- Forms the visible front and both ends of a control ledge on a machine's front.
- Datum: the ledge's underside, at the cabinet's front plane.
- Bottom sheet: 1.9 mm thick, lies inside the skirt at the datum.
- Top sheet: rests on the skirt's upper edge. Its underside is 93.6 high at the cabinet and falls 12° forward. Seen from above, it covers 1,250 x 135 mm with front corners of 50 mm radius.
- Rear plate: 6.35 mm thick, with windows, stands on the bottom sheet at the cabinet's front plane, between the skirt's ends. It is welded to top and bottom and screwed to the cabinet.
- The operator's hips and hands touch it, so it may have no sharp corner or open seam in front.
- A person leaning on the top puts up to 300 N down on the ledge.
- Yearly need: 60.

The front may have no seam, so one strip goes round all three sides. It is 1.21 mm DC01 sheet, laser-cut flat to about 1,475 mm developed length. Both corners are then rolled to 50 mm outside radius, flush with the top sheet.

The slope is cut in the flat blank: the ends fall from 93.6 mm at the cabinet to 64.9 mm at the front. The top then lies on the edge all along and passes part of the leaning load straight down into the sheet.

Thin sheet is enough because top and bottom are welded to its edges and to the rear plate, which carries the ledge. The skirt is powder coated with the finished ledge, which covers the welds.

The part in CadQuery (millimetres):

```python
"""Ledge skirt."""

import math

import cadquery as cq

THIN = 1.21
WIDTH = 1250
HALF = WIDTH / 2
LEDGE, LEDGE_Z, LEDGE_TOP, LEDGE_SLOPE, CORNER_R = 135, 519, 612.6, 12, 50


def block(width, depth, height, r):
    """A block behind y = 0 with its two front corners rounded."""
    return (
        cq.Workplane("XY", origin=(0, -depth, 0))
        .box(width, depth, height, centered=(True, False, False))
        .edges("|Z and <Y")
        .fillet(r)
    )


def wrap(depth, height):
    """The front and both sides of the ledge with their round corners, open toward y = 0."""
    outer = block(WIDTH, depth, height, CORNER_R)
    inner = block(WIDTH - 2 * THIN, depth - THIN, height, CORNER_R - THIN)
    return outer.cut(inner)


height = LEDGE_TOP - LEDGE_Z
slope = math.tan(math.radians(LEDGE_SLOPE))
back, front = 1, -LEDGE - 1

above = (
    cq.Workplane("YZ")
    .polyline([
        (front, height + front * slope),
        (back, height + back * slope),
        (back, height + 2),
        (front, height + 2),
    ])
    .close()
    .extrude(HALF + 1, both=True)
)
skirt = wrap(LEDGE, height + 1).cut(above)

result = skirt
```
